Carry a microplate of 127.76 x 85.48 mm, or a loose block of 110 x 74 mm, under a 200 N press; 800 a year, wiped with ethanol. In mm from the press axis and the tops of two 200 long rails, which run from 66 ahead to 134 behind: plates stand 9 up and the block 4 up; rail screws (M3) come from below at ±60.5, pitch 25; posts with 4 mm pins at ±68, ±33 and a baffle (M4, ±46, 67 behind) seat 12 up; a rack (M3, 39.5 right, 47 ahead, 53 and 118 behind) and the front's bracket (M4, ±18, 53 ahead) hang below; a stop and earth lead meet the rear face, 6 up, with M4 at -5, 48 and 10. Columns leave 146 of width, and with the drawer open, all that is less than 77 behind the axis lies outside, where the 10 mm gap underneath must not grow.

Plate, block, posts and rails all have to line up with the press, so I cut their seats from one plate of 6061, 144 x 200 x 12 mm. It passes the columns with 1 mm each side, and is anodised against wear and wiping. Anodise insulates, though, and could cut the tray off from its earth lead, so the rear face and the three M4 threads there are masked and stay bare. That face stays inside the housing even with the drawer open, away from wear and wiping.

The nest is 128.4 x 86.2 mm and 3 mm deep, about 0.3 mm clear of the plate all round. Its corners are relieved for the milling cutter, and its long sides are open for fingers. A recess of 111 x 75 mm, 5 mm deeper, takes the block, and sloping lead-ins guide both.

Under the block 4 mm of floor is left. Rails 121 mm apart carry it, and 200 N spread over the block bends it with 3300 N mm. The 75 mm strip under the block alone would see 3300 / (75 x 4² / 6) = 17 MPa.

A pocket of 70 x 38 mm saves about 60 g. It is cut from below, so spills stay on top, and starts 83 mm behind the press axis, so it never opens a gap outside the housing.

The model, in build123d:

```python
"""Tray. Y = 0 lies 48 mm behind the press axis, -Y points to the front, and Z = 0 is at the tops of the rails."""

import math
from build123d import *

DOOR_Y = -121
STROKE, PRESS_Y = 150, -48
TRAY_W, TRAY_L, TRAY_T, TRAY_Z, TRAY_Y = 144, 200, 12, 44, -14
TRAY_REAR = TRAY_Y + TRAY_L / 2
NEST, NEST_DEEP, NEST_R, NEST_LEAD, GRIP = (128.4, 86.2), 3, 3, 0.8, (64, 98)  # SBS nest
BLOCK = (110, 74, 28)
BLOCK_R = 4
BLOCK_PLAY = 1
BLOCK_SINK = 8
BLOCK_LEAD = 2
LEAD_ANGLE = 30
TRAY_POCKET, TRAY_POCKET_AT = (70, 38, 9), (0, 54)  # stays inside the mouth, so that no finger passes under the open tray
GUIDES = (136, 66)
PIN_D = 4
BAFFLE_Y = DOOR_Y + STROKE
BAFFLE_SCREWS = [(s * 46, BAFFLE_Y - 10) for s in (-1, 1)]
RAIL_X = 60.5
RAIL_PITCH = 25
RAIL_HOLES = 8
RACK_X = 31
RACK_W = 8
RACK_FLANGE = 9
RACK_SCREWS = [(RACK_X + (RACK_W + RACK_FLANGE) / 2, y) for y in (-95, 5, 70)]
DOOR_FOOT_SCREWS = [(s * 18, -101) for s in (-1, 1)]
TAIL_SCREWS = [(x, TRAY_Z + TRAY_T / 2) for x in (-5, 48)]
TRAY_EARTH = (10, TRAY_Z + TRAY_T / 2)
PITCH = {3: 0.5, 4: 0.7, 5: 0.8, 6: 1}


def grid(pitches, at=(0, 0)):
    return [(at[0] + i * pitches[0] / 2, at[1] + j * pitches[1] / 2) for i in (-1, 1) for j in (-1, 1)]


def tapped(size, depth):
    """A blind metric thread at each current location, drilled two pitches deeper."""
    CounterBoreHole((size - PITCH[size]) / 2, size / 2, depth, depth + 2 * PITCH[size])


RAIL_SCREWS = [(s * RAIL_X, TRAY_Y + (k - (RAIL_HOLES - 1) / 2) * RAIL_PITCH) for k in range(RAIL_HOLES) for s in (-1, 1)]
NEST_CORNERS = grid((NEST[0] - 2.5, NEST[1] - 2.5), (0, PRESS_Y))
RECESS_SIZE, GUIDE_HOLES = [s + BLOCK_PLAY for s in BLOCK[:2]], grid(GUIDES, (0, PRESS_Y))

with BuildPart() as tray:
    with BuildSketch():
        with Locations((0, TRAY_Y)):
            RectangleRounded(TRAY_W, TRAY_L, 2)
        with Locations(GUIDE_HOLES):
            Circle(PIN_D / 2, mode=Mode.SUBTRACT)
    extrude(amount=TRAY_T)
    with BuildSketch():  # lightened from below, so that spills stay on top
        with Locations(TRAY_POCKET_AT):
            RectangleRounded(*TRAY_POCKET[:2], 10)
    extrude(amount=TRAY_POCKET[2], mode=Mode.SUBTRACT)
    top = Plane.XY.offset(TRAY_T)
    with BuildSketch(top):  # SBS nest for flat-bottomed and deep plates, which stand in it without the block; corners relieved, long sides open
        with Locations((0, PRESS_Y)):
            Rectangle(*NEST)
            RectangleRounded(*GRIP, 4)
        with Locations(NEST_CORNERS):
            Circle(NEST_R)
    extrude(amount=-NEST_DEEP, mode=Mode.SUBTRACT)
    with BuildSketch(top):  # lead-in
        with Locations((0, PRESS_Y)):
            RectangleRounded(NEST[0] + 2 * NEST_LEAD, NEST[1] + 2 * NEST_LEAD, 2 + NEST_LEAD)
    extrude(amount=-NEST_LEAD, taper=45, mode=Mode.SUBTRACT)
    with BuildSketch(top):  # recess for the support block
        with Locations((0, PRESS_Y)):
            RectangleRounded(*RECESS_SIZE, BLOCK_R)
    extrude(amount=-BLOCK_SINK, mode=Mode.SUBTRACT)
    with BuildSketch(top.offset(-NEST_DEEP)):  # its steep lead-in
        with Locations((0, PRESS_Y)):
            RectangleRounded(*(s + 2 * BLOCK_LEAD for s in RECESS_SIZE), BLOCK_R + BLOCK_LEAD)
    extrude(amount=-BLOCK_LEAD / math.tan(math.radians(LEAD_ANGLE)), taper=LEAD_ANGLE, mode=Mode.SUBTRACT)
    with Locations([(*p, TRAY_T) for p in BAFFLE_SCREWS]):
        tapped(4, 8)
    with Locations([Location((x, y, 0), (180, 0, 0)) for x, y in RAIL_SCREWS + RACK_SCREWS]):
        tapped(3, 6)
    with Locations([Location((x, y, 0), (180, 0, 0)) for x, y in DOOR_FOOT_SCREWS]):
        tapped(4, 8)
    with Locations([Location((x, TRAY_REAR, z - TRAY_Z), (-90, 0, 0)) for x, z in TAIL_SCREWS + [TRAY_EARTH]]):  # this face and its threads are masked from the anodise, to earth the tray
        tapped(4, 8)

result = tray.part
```
